- Closes the port in the floor of a robot vacuum's dust bin, and lets a docking station suck the bin out from below.
- Datum: the robot's centre; x sideways, y rearward. The port runs through (±21, 23), (±21, 30) and (±12, 39.5).
- It has to open downward into a duct 48 mm wide that runs from y 19.7 to 42. The duct is 13 mm deep and open to the station below. Two arcs of radius 71.5 about (±67, 90) cut off its rear corners.
- The bin's floor is 2 mm thick and can give up 1 mm. Nothing may stand below it, as the bin slides into place.
- The robot's own suction, up to 12 kPa, acts from inside and must not open it.
- Dust, grit, washing water. It opens after every run.
- 300,000 a year.

The two suctions pull in opposite directions, so a rubber flap under the floor, stiffened by a steel plate, can work as the valve: the robot draws it shut and the station draws it open. No hinge or spring is needed.

It is cut from 0.8 mm EPDM, which stands water and stays limp, and lies with its plate flush in a recess 1 mm deep. The outline is 45 mm wide and 23 long, and laps the port by 1.5 mm. Its rear corners are cut back like the port's, so the flap clears the curved walls of the duct as it swings. At the front it runs 5 mm past the port. The first 3 mm of this strip, up to y 21, are glued to the bin, and the rest bends down from there.

The lap is the weak spot. At 12 kPa the port's 610 mm² take 7 N, and the rubber alone would be sucked in: with a modulus of 5 MPa, it would have to bow some 15 mm to carry this across the port's 16.5 mm, and about 3 mm already pulls its rear edge off the lap. So a deburred plate of 0.15 mm stainless spring steel is glued under the rubber, from y 22 to 0.5 mm inside its other edges; this bows by only 0.2 mm. The glue on the bin ends 1 mm ahead of the plate, so that the rubber can bend between them. Rubber, glue and plate add up to 1 mm, and the bin's designer is asked to make the recess that deep, 0.2 mm more than the rubber alone would take. This has to be tested with the inlet blocked.

Fully open, the flap hangs about 7 mm out of the duct, and the station's mouth must leave room for it.

The part in build123d (millimetres):

```python
"""Emptying flap."""

from functools import cache
from build123d import *

DRAFT = 0.6
EMPTY_PORT = [(21, 23), (21, 30), (12, 39.5)]
EMPTY_FLAP_T = 0.8
EMPTY_PLATE_Y, EMPTY_RECESS = 22, 1  # the recess takes the rubber, 0.05 of glue and a plate of 0.15


def outline(*corners):
    """A closed outline through (x, y); a third number rounds that corner."""
    with BuildSketch() as sketch:
        with BuildLine():
            Polyline(*[corner[:2] for corner in corners], close=True)
        make_face()
        for x, y, radius in (corner for corner in corners if len(corner) == 3):
            fillet(sketch.vertices().sort_by_distance((x, y, 0))[0], radius)
    return sketch.sketch


def prisms(sketches, z0, z1, draft=DRAFT, on=Plane.XY, blend=0):
    """Sketches, at their true size at z0, drawn out to z1 and narrowing by the draft on the way; blend rounds the edges at z1."""
    solids = []
    for face in (face for sketch in (sketches if isinstance(sketches, list) else [sketches]) for face in sketch.faces()):
        solid = extrude(Pos(0, 0, z0) * face, abs(z1 - z0), (0, 0, z1 - z0), mode=Mode.PRIVATE).solid()
        if draft:
            solid = solid.draft([side for side in solid.faces() if abs(side.normal_at().Z) < 0.5], Plane((0, 0, z0), z_dir=(0, 0, z1 - z0)), draft)
        if blend:
            solid = solid.fillet(blend, solid.faces().sort_by(Axis.Z)[-1 if z1 > z0 else 0].edges())
        solids.append(on.location * solid)
    return solids


def pad(sketches, z0, z1, draft=DRAFT, on=Plane.XY, blend=0):
    add(prisms(sketches, z0, z1, draft, on, blend))


def empty_flap_corners(grow=0):
    """The flap laps over the port; its front edge is glued to the bin."""
    (x0, y0), (x1, y1), (x2, y2) = EMPTY_PORT
    lap = 1.5 + grow
    side = [(x0 + lap, y0 - 3.5 - lap, 1), (x1 + lap, y1 + 0.4 * lap, 2), (x2 + 0.4 * lap, y2 + lap, 2)]
    return side + [(-x, y, radius) for x, y, radius in side[::-1]]


@cache
def make_emptying_flap():
    """The robot's own suction holds it shut, and the dock's draws it open; z = 0 is the underside of the bin."""
    plate = [(x, max(y, EMPTY_PLATE_Y), radius) for x, y, radius in empty_flap_corners(-0.5)]
    with BuildPart() as flap:
        pad(outline(*empty_flap_corners()), EMPTY_RECESS - EMPTY_FLAP_T, EMPTY_RECESS, 0)  # glued to the bin up to y 21 only
        pad(outline(*plate), 0, EMPTY_RECESS - EMPTY_FLAP_T, 0)  # spring steel, drawn with its glue, which keeps the rubber from being sucked in
    return flap.part


result = make_emptying_flap()
```
